An end flange that joins a camera dome to a pressure tube. Datum: the tube's end, with z toward the dome.

- Tube: 114.3 mm outside; seal bore 107.5 mm from 9.6 to 31 mm deep, with a wider mouth. Four M4 set screws, 5 mm inside the end, reach in to radius 51.15.
- Dome: acrylic, wall from 87 to 95 mm across, on a flat rim 102 mm across.
- A clamp ring, 114.3 mm outside, holds the dome with six M3 × 14 screws on a 107.6 mm circle; 5 mm of each enters the flange.
- A camera with its cable loop needs 80 mm of clear bore. Its support starts 31 mm inside the tube.
- Pressure: 3.02 MPa, sea water.
- A zinc anode on the flange at the tube's other end protects the whole housing. It reaches this flange through the set screws, and the clamp ring through this flange and the M3 screws.
- It must come off by hand tools after months in the water.
- 40 a year.

The sea presses the dome on with 3.02 × π × 48² = 21.9 kN. Acrylic must not carry that on half its wall, so the bore narrows from 94 mm to 86 mm at the face: the whole wall, 87 to 95 mm, stands on metal at about 19 MPa. The face O-ring, 96 × 1.5, lies just outside the wall and still under the rim.

In the tube a spigot 30 mm long carries two 3.5 mm O-rings, squeezed to 2.75 mm. Ahead of them a groove 4.15 mm wide takes the set screws; 4 mm of metal is left under the ring grooves.

The collar is 10 mm thick, so that the M3 holes, threaded 7 mm deep, end blind and no water reaches them from behind. Two notches, 2 mm deep, let a blade lever the collar off the tube's end.

It is turned from 6061-T6, drilled, tapped and anodised, like any round part at this number; the two notches are milled. The M3 threads and the floor of the set screws' groove are masked at anodising, and the screws go in with conductive zinc paste: anodised all over, flange and clamp ring would be cut off from the anode.

The part in build123d (millimetres):

```python
"""Bow flange."""

import math
from build123d import *

MAIN = dict(od=114.3, id=106.3, seal=107.5, z=172, x=(-139, 225))
COLLAR_T, SPIGOT_L, LOCK_Z, LOCK_W, LOCK_SCREW_L = 10, 30, 5, 4.15, 6
RING_Z = (12.5, 19.5)
RING_GROOVE = 4.7
RING_GAP = 2.75
FACE_GROOVE = {1.5: (2.1, 1.15), 2: (2.7, 1.5)}  # width and depth for a face seal's cord
SEAT_L, PRY_W, PRY_DEPTH, CAP_THREAD = 16, 12, 2, 7
BOW_END = dict(MAIN, throat=94, mouth=86, rim=MAIN["od"], collar=COLLAR_T, bolts=107.6, angles=range(0, 360, 60), face_ring=(96, 1.5))
PITCH = {2: 0.4, 2.5: 0.45, 3: 0.5, 4: 0.7, 5: 0.8, 6: 1, 8: 1.25, 10: 1.5, 11.11: 1.27}  # 11.11 is 7/16-20 UNF
TAP_DRILL = {2: 1.6, 2.5: 2.05, 3: 2.5, 4: 3.3, 5: 4.2, 6: 5, 8: 6.8, 10: 8.5, 11.11: 9.9}


def polar(radius, angle):
    return radius * math.cos(math.radians(angle)), radius * math.sin(math.radians(angle))


def outline(corners):
    """A sketch through corners (x, y) or (x, y, radius)."""
    with BuildSketch() as sketch:
        area = sum(a[0] * b[1] - a[1] * b[0] for a, b in zip(corners, [*corners[1:], corners[0]]))
        Polygon(*[c[:2] for c in corners][::1 if area > 0 else -1], align=None)
        for x, y, radius in (c for c in corners if len(c) > 2):
            fillet(sketch.vertices().sort_by_distance((x, y, 0))[0], radius)
    return sketch.sketch


def turned(corners):
    """A solid about z from its half section (radius, z)."""
    with BuildPart() as part:
        revolve(Plane.XZ * outline(corners), Axis.Z)
    return part.part


def annulus(radii, z):
    return turned([(radii[0], z[0]), (radii[1], z[0]), (radii[1], z[1]), (radii[0], z[1])])


def spot(at, out):
    """Where a hole starts or a screw sits; its z points out of the work."""
    return Location(Plane(at, z_dir=out))


def cut(spots, tool):
    with Locations(*spots):
        add(tool, mode=Mode.SUBTRACT)


def drilled_depth(size, depth):
    return round(depth + 2.5 * PITCH[size], 1)


def tap(spots, size, depth):
    """Blind tapped holes, with the drill's run-out and point."""
    core, end = TAP_DRILL[size] / 2, drilled_depth(size, depth)
    cut(spots, turned([(0, 1), (size / 2, 1), (size / 2, -depth), (core, -depth), (core, -end), (0, -end - 0.6 * core)]))


def on_face(points, z, out=1):
    return [spot((x, y, z), (0, 0, out)) for x, y in points]


PRY_ANGLES = (45, 225)
INNER_THREAD = 5.5


def bolt_points(end):
    return [polar(end["bolts"] / 2, a) for a in end["angles"]]


def ring_bore(tube):
    return tube["seal"] - 2 * RING_GAP


def flange_grooves(tube):
    """Middle, width and bottom radius of the lock groove and the two O-ring grooves."""
    return [(-LOCK_Z, LOCK_W, tube["od"] / 2 - LOCK_SCREW_L)] + [(-z, RING_GROOVE, ring_bore(tube) / 2) for z in RING_Z]


def face_groove(end):
    """Radii and depth."""
    bore, cord = end["face_ring"]
    width, depth = FACE_GROOVE[cord]
    return (bore / 2 - 0.1, bore / 2 - 0.1 + width), depth


def flange_outside(end):
    spigot, tube, rim, top = end["seal"] / 2 - 0.1, end["od"] / 2, end["rim"] / 2, end["collar"]
    step = [(tube, SEAT_L), (rim - 0.5, SEAT_L), (rim, SEAT_L + 0.5)] if rim > tube else []
    return [(spigot - 0.7, -SPIGOT_L), (spigot, -SPIGOT_L + 2), (spigot, 0), (tube - 0.5, 0), (tube, 0.5), *step, (rim, top - 0.5), (rim - 0.5, top)]


def flange_inside(end):
    """From the spigot's tip to the face."""
    throat, mouth, top = end["throat"] / 2, end["mouth"] / 2, end["collar"]
    step = [(throat, -2 - throat + mouth), (mouth, -2)] if mouth < throat else [(throat, SEAT_L), (mouth, SEAT_L)] if mouth > throat else []
    return [(throat + 0.4, -SPIGOT_L), (throat, -SPIGOT_L + 0.4), *step, (mouth, top - 0.3), (mouth + 0.3, top)]


def pry_notches(end):
    """Two notches in the collar, where a blade levers against the tube's end."""
    with BuildSketch() as sketch:
        with PolarLocations(end["seal"] / 2 + 3.7, len(PRY_ANGLES), PRY_ANGLES[0]):
            SlotOverall(PRY_W, 7, rotation=90)
    return sketch.sketch


end = BOW_END
inner_screws = ()

(radii, depth), top = face_groove(end), end["collar"]
with BuildPart() as part:
    add(turned(flange_outside(end) + flange_inside(end)[::-1]))
    for z, width, bottom in flange_grooves(end):
        add(annulus((bottom, end["od"] / 2), (z - width / 2, z + width / 2)), mode=Mode.SUBTRACT)
    add(annulus(radii, (top - depth, top)), mode=Mode.SUBTRACT)
    extrude(pry_notches(end), PRY_DEPTH, mode=Mode.SUBTRACT)
    tap(on_face(bolt_points(end), top), 3, CAP_THREAD)
    if inner_screws:
        tap(on_face(inner_screws, -SPIGOT_L, -1), 3, INNER_THREAD)

result = part.part
```
